This is the lower half of the controller case on top of a motor. The datum is its joint with a metal lid, 42 x 65 mm, at the end over the motor's flange. The motor's top lies 15.3 mm below the joint. It has M2.5 threads 5.7 mm from the datum end, 11.5 mm to each side of the middle, and at 56 mm, 8.5 mm to each side. Two 2.2 mm locating holes, 2 mm deep, are at 48.3 mm, 10.5 mm to each side. Motor leads come up on the centre line between 41.5 and 61 mm. A circuit board, 36.8 x 59.8 mm with a 3.4 mm square notch in each corner, lies with its underside 4.8 mm below the joint and takes the push of two plugs, 53 mm from the datum end and 11 mm to each side. Its screw holes, measured from the middle toward the keys and from the datum end, are at -14 and 11.8 mm, 6 and 6.2 mm, -13.5 and 43.5 mm, and 12 and 43.5 mm. A spring finger under it earths the motor on the centre line at 54 mm. The lid's 2.5 mm screws stand 2.5 mm in from the sides and ends. Three keys sit in one long side, 23 mm from the datum end and 7 mm below the joint, with a status light in line with them at 42 mm. Live 24 V parts call for a flame-retardant case. Quantity: 2,000 a year.

Bosses, posts, pegs and key recesses would take many milling set-ups, but one mould forms them all, so at 2,000 a year the mould is worth its price. PC-ABS V0 insulates and resists flame. Walls are 2 mm with 2 degrees of draft, and one slide forms the key side.

The tub is 13.5 mm high. A rim and four feet bridge the last 1.8 mm to the motor, and two pegs of about 1.9 mm locate it. Plastic creeps under a screw, so the four fixing holes are 3.9 mm and take pressed-in 4 mm brass sleeves that carry the clamping force.

A window in the floor, 14 mm wide and narrowing to 8 mm toward the rear, lets the leads be plugged in from above and the earth finger reach the motor.

Inside, four bosses hold the board, and four plain posts under the plugs take their push. Bosses in the corners take the lid screws.

The part in CadQuery (millimetres):

```python
"""Controller base."""

import math
import cadquery as cq

MOULD_PLAY = 0.25  # round a moulded piece
MODULE = 0.4
PINION_TEETH, WHEEL_TEETH = 13, 117
OFFSET = MODULE * (PINION_TEETH + WHEEL_TEETH) / 2  # the motor's axis above the output axis
SIDE = 83
AXIS_HEIGHT = SIDE / 2
MOTOR_SIDE = 42
CAP_L = 9
STACK_L = 30
REAR_L = 24
STACK_BACK = CAP_L + STACK_L
MOTOR_BACK = STACK_BACK + REAR_L
SEAT_W = 30
SEAT_Y = MOTOR_SIDE / 2
BASE_SCREW_X = 8.5
BASE_SCREW_AT = 56
PEG_X = 10.5
PEG_AT = 48.3
PEG_HOLE_D = 2.2
FOOT_SCREW_X = 11.5
FOOT_SCREW_AT = 5.7
ENCODER_WAY, WAY_W = (58.6, 10), 5  # window in the motor's top for the encoder's plug: station and length
CASE_W, CASE_L, CASE_R, CASE_DRAFT, JOINT_HEIGHT = 42, 65, 2, 2, 103.8
BASE_H, BASE_WALL, BASE_EDGE = 13.5, 2, 0.7
MOTOR_AXIS_Z = AXIS_HEIGHT + OFFSET - JOINT_HEIGHT
BASE_FOOT = MOTOR_AXIS_Z + SEAT_Y
CORNER_IN = 2.5
CORNER_BOSS_D = 5.4
CORNERS = [(s * (CASE_W / 2 - CORNER_IN), y) for y in (CORNER_IN, CASE_L - CORNER_IN) for s in (-1, 1)]
KEY_Y = 23
KEY_Z = -7
FOIL_L, FOIL_H, FOIL_T, FOIL_R, FOIL_PLAY = 59.6, 11, 0.3, 1, 0.15
LENS_Y = 42
BASE_FLOOR = BASE_WALL - BASE_H
LIMITER_D = 4
LIMITER_GRIP = 0.1
FOOT_D = 6.4
HATCH, HATCH_Y, HATCH_STEM_W = (14, 8), 45.5, 8  # both leads are plugged into the motor through it
MAT_L, MAT_H, MAT_T, KEY_WINDOW = 32.6, 10, 0.5, (30.8, 8.4)
BOARD_Z = -4.8
BOARD_SCREWS = [(-14, 11.8), (6, 6.2), (-13.5, 43.5), (12, 43.5)]
BOARD_BOSS_D = 4.6
BOARD_POSTS, BOARD_POST_D = [(s * x, y) for s in (-1, 1) for x, y in ((5.3, 53.2), (13, 59.5))], 2.2  # they take the push on the plugs' pins


def pair(x, y=0):
    return [(-x, y), (x, y)]


def slope(angle):
    return math.tan(math.radians(angle))


BASE_SCREWS, FOOT_SCREWS = pair(BASE_SCREW_X, BASE_SCREW_AT), pair(FOOT_SCREW_X, FOOT_SCREW_AT)


def rounded(w, h, r):
    return cq.Sketch().rect(w, h).vertices().fillet(r)


def cones(points, d, z0, z1, draft):
    """Drafted rounds that are d across at z0 and narrow toward z1."""
    return cq.Workplane("XY", origin=(0, 0, z0)).pushPoints(points).circle(d / 2).extrude(z1 - z0, taper=draft)


def case_body(inset, z):
    """The case's body from the joint to z, drafted from the joint."""
    outline = rounded(CASE_W - 2 * inset, CASE_L - 2 * inset, max(CASE_R - inset, 1))
    return cq.Workplane("XY", origin=(0, CASE_L / 2, 0)).placeSketch(outline).extrude(z, taper=CASE_DRAFT)


KEY_SIDE = cq.Plane(
    origin=(CASE_W / 2 + KEY_Z * slope(CASE_DRAFT), KEY_Y, KEY_Z),
    xDir=(0, 1, 0),
    normal=(1, 0, -slope(CASE_DRAFT)),
)
FOIL_X = CASE_L / 2 - KEY_Y
LENS_SHANK_D = 2.6


def base_room():
    """The base's inside with its bosses, their pilot holes and the ways through the floor."""
    stem_l = ENCODER_WAY[0] + WAY_W / 2 - HATCH_Y
    hatch = (
        cq.Sketch()
        .rect(*HATCH)
        .push([(0, stem_l / 2)])
        .rect(HATCH_STEM_W, stem_l)
        .reset()
        .clean()
        .reset()
        .vertices()
        .fillet(1)
    )
    seat_r = (LIMITER_D - LIMITER_GRIP) / 2
    seat = (
        cq.Workplane("XZ")
        .polyline([
            (0, BASE_FOOT),
            (seat_r, BASE_FOOT),
            (seat_r, BASE_FLOOR - 1),
            (seat_r + 0.2, BASE_FLOOR),
            (0, BASE_FLOOR),
        ])
        .close()
        .revolve(360, (0, 0, 0), (0, 1, 0))
        .val()
    )
    seats = cq.Workplane("XY").pushPoints(BASE_SCREWS + FOOT_SCREWS).eachpoint(lambda loc: seat.moved(loc))
    return (
        case_body(BASE_WALL, BASE_FLOOR)
        .cut(cones(CORNERS, CORNER_BOSS_D, BASE_FLOOR, 0, 1))
        .union(cones(CORNERS, 2.1, 0, BASE_FLOOR - 0.3, 0.5))
        .cut(cones(BOARD_SCREWS, BOARD_BOSS_D, BASE_FLOOR, BOARD_Z, 1))
        .union(cones(BOARD_SCREWS, 1.8, BOARD_Z, BASE_FLOOR - 0.3, 0.5))
        .cut(cones(BOARD_POSTS, BOARD_POST_D, BASE_FLOOR, BOARD_Z, 1))
        .union(
            cq.Workplane("XY", origin=(0, HATCH_Y, BASE_FLOOR))
            .placeSketch(hatch)
            .extrude(-BASE_WALL, taper=CASE_DRAFT)
        )
        .union(seats)
    )


def key_pocket(outline, depth, length, x=0):
    """A drafted pocket that starts at a depth under the key side."""
    plane = cq.Plane(KEY_SIDE.toWorldCoords((x, 0, -depth)), KEY_SIDE.xDir, KEY_SIDE.zDir)
    return cq.Workplane(plane).placeSketch(outline).extrude(-length, taper=2 * CASE_DRAFT)


def base_key_room():
    """Recesses for foil and key mat, and the openings behind keys and lens."""
    foil = rounded(FOIL_L + 2 * FOIL_PLAY, FOIL_H + 2 * FOIL_PLAY, FOIL_R + FOIL_PLAY)
    mat = rounded(MAT_L + 2 * FOIL_PLAY, MAT_H + 2 * FOIL_PLAY, FOIL_R)
    window = rounded(*KEY_WINDOW, FOIL_R)
    lens = (
        cq.Workplane("YZ", origin=(KEY_SIDE.origin.x, LENS_Y, KEY_Z))
        .circle(LENS_SHANK_D / 2)
        .extrude(-BASE_WALL - 0.2)
    )
    return (
        key_pocket(foil, 0, FOIL_T, FOIL_X)
        .union(key_pocket(mat, FOIL_T, MAT_T))
        .union(key_pocket(window, FOIL_T + MAT_T, BASE_WALL + 0.1 - FOIL_T - MAT_T))
        .union(lens)
    )


# the pedestal that stands on the motor's rear housing, and the feet
seat_plane = cq.Workplane("XY", origin=(0, (STACK_BACK + MOTOR_BACK) / 2, -BASE_H))
pedestal = (
    seat_plane.placeSketch(rounded(SEAT_W - 0.4, REAR_L - 0.2, 3))
    .extrude(BASE_FOOT + BASE_H, taper=1)
    .cut(
        cq.Workplane("XY", origin=(0, (STACK_BACK + MOTOR_BACK) / 2, -BASE_H))
        .placeSketch(rounded(SEAT_W - 2.8, REAR_L - 2.6, 1.8))
        .extrude(BASE_FOOT + BASE_H, taper=-1)
    )
)
feet = cones(BASE_SCREWS + FOOT_SCREWS, FOOT_D, -BASE_H, BASE_FOOT, 1)
pegs = cones(pair(PEG_X, PEG_AT), PEG_HOLE_D - MOULD_PLAY, -BASE_H, BASE_FOOT - 1.5, 1)

base = (
    case_body(0, -BASE_H)
    .faces("<Z")
    .edges()
    .fillet(BASE_EDGE)
    .union(pedestal)
    .union(feet)
    .union(pegs)
    .cut(base_room())
    .cut(base_key_room())
)

result = base
```
